This hub carries a ring gear and sprocket on the fixed nose of a motor. Datum: the ring gear's back face; outboard is positive.

- Ring gear: 159 mm pilot bore, 12.5 mm deep; twelve M5 threads on a 169 mm circle, 12 mm deep. The joint must hold grease.
- Sprocket: bore 179 mm, must slip off inboard past the hub.
- Two 32916 tapered bearings (80 x 110 x 20, cups 16 wide), back to back. Their inner rings are clamped between -33.5 and +10.5 mm.
- Cassette seal 90 x 120 x 13 inboard of them.
- The motor's fixed face is at -50 mm.

The track pulls with 3.5 kN at +19 mm, the gear mesh pushes with 6.3 kN at right angles and 2.3 kN along the pull, at about +27 mm. 63 rpm, warm from the motor, muddy outside. 300 a year.

Everything here is round and must run true, so the hub is turned from 6061-T6, with the seats for both cups and the seal bored in one holding. The torque goes straight from ring to sprocket; the hub only carries the side loads.

The clamped length is 44 mm and the bearings take 40. A 4 mm circlip in a groove fills the rest, and both cups bear on it, so the bore for the cups needs no shoulder.

Aluminium grows more than steel. The bore is 0.06 mm under the 110 mm cups, which keeps them tight up to 0.06 / (12e-6 x 110) = 45 K of warming.

The barrel is 136 mm across: 13 mm of wall over the cups, 8 over the seal. The flange is 178 mm, so the sprocket slips past, and 10 mm thick, which leaves an M5 x 20 screw 10 mm in the ring. An O-ring groove round the pilot keeps the grease in. The outside is powder-coated.

The model, in CadQuery:

```python
"""Sprocket hub.

z points outboard from the middle of the sprocket; the ring gear's back face, the brief's datum, lies at z = -19.
"""

import math
import cadquery as cq

CLEAR = {3: 3.4, 4: 4.5, 5: 5.5, 6: 6.6, 8: 9, 10: 11, 12: 13.5, 16: 17.5, 20: 22}  # ISO 273 clearance holes
T32916 = (80, 110, 20)
EDGE = 0.5  # chamfer of turned edges
LEAD_IN = 1
RING_PILOT_D = 159
RING_BACK_W = -19
RING_SCREWS = 12
HUB_SCREW_R = 84.5
HUB_FLANGE_D, HUB_FLANGE_T, HUB_BARREL_D, HUB_W0, HUB_W1 = 178, 10, 136, -67, -7.5
HUB_O_GROOVE = (155.2, 3.15, -15)
HUB_SEAL = (90, 120, 13, 100)
HUB_FIT, HUB_PILOT_PLAY = 0.06, 0.08  # the cups stay tight in the warm hub
HUB_SHIM = (80.2, 100, 1)  # picked at assembly for 0.05 of preload
CIRCLIP_GROOVE_D = 114
CIRCLIP_SLOT = 4.15
HUB_BEARING_W1 = HUB_W1 - HUB_SHIM[2]
CIRCLIP_W1 = HUB_BEARING_W1 - T32916[2]


def chamfered(profile):
    """The (radius, z) corners of a turned section; a third number chamfers that corner."""
    points = []
    for k, corner in enumerate(profile):
        for other in (profile[k - 1], profile[(k + 1) % len(profile)]) if len(corner) > 2 else ():
            share = corner[2] / math.dist(corner[:2], other[:2])
            points.append(tuple(a + (b - a) * share for a, b in zip(corner[:2], other)))
        if len(corner) == 2:
            points.append(corner)
    return points


def turned(profile):
    return cq.Workplane("XZ").polyline(chamfered(profile)).close().revolve(360, (0, 0, 0), (0, 1, 0))


HUB_FLANGE_W0, HUB_SEAL_W1 = RING_BACK_W - HUB_FLANGE_T, HUB_W0 + HUB_SEAL[2]
HUB_SEAT_D, HUB_PILOT_D = T32916[1] - HUB_FIT, RING_PILOT_D - HUB_PILOT_PLAY
HUB_PROFILE = [(HUB_BARREL_D / 2, HUB_W0, LEAD_IN), (HUB_BARREL_D / 2, HUB_FLANGE_W0, 4), (HUB_FLANGE_D / 2, HUB_FLANGE_W0, EDGE), (HUB_FLANGE_D / 2, RING_BACK_W, EDGE),
               (HUB_PILOT_D / 2, RING_BACK_W), (HUB_PILOT_D / 2, HUB_W1, EDGE), (HUB_SEAT_D / 2, HUB_W1, LEAD_IN),
               (HUB_SEAT_D / 2, HUB_SEAL_W1, LEAD_IN), (HUB_SEAL[1] / 2, HUB_SEAL_W1), (HUB_SEAL[1] / 2, HUB_W0, LEAD_IN)]


def o_ring_groove(d, width, z):
    """The ring cut away for a groove round a pilot."""
    return turned([(d / 2, z), (d / 2 + 5, z), (d / 2 + 5, z + width), (d / 2, z + width)])


circlip_groove = cq.Workplane("XY", origin=(0, 0, CIRCLIP_W1)).circle(CIRCLIP_GROOVE_D / 2).extrude(-CIRCLIP_SLOT)

hub = (
    turned(HUB_PROFILE)
    .cut(o_ring_groove(*HUB_O_GROOVE))
    .cut(circlip_groove)
    .copyWorkplane(cq.Workplane("XY", origin=(0, 0, RING_BACK_W)))
    .polarArray(HUB_SCREW_R, 180 / RING_SCREWS, 360, RING_SCREWS)
    .hole(CLEAR[5])
)

result = hub
```
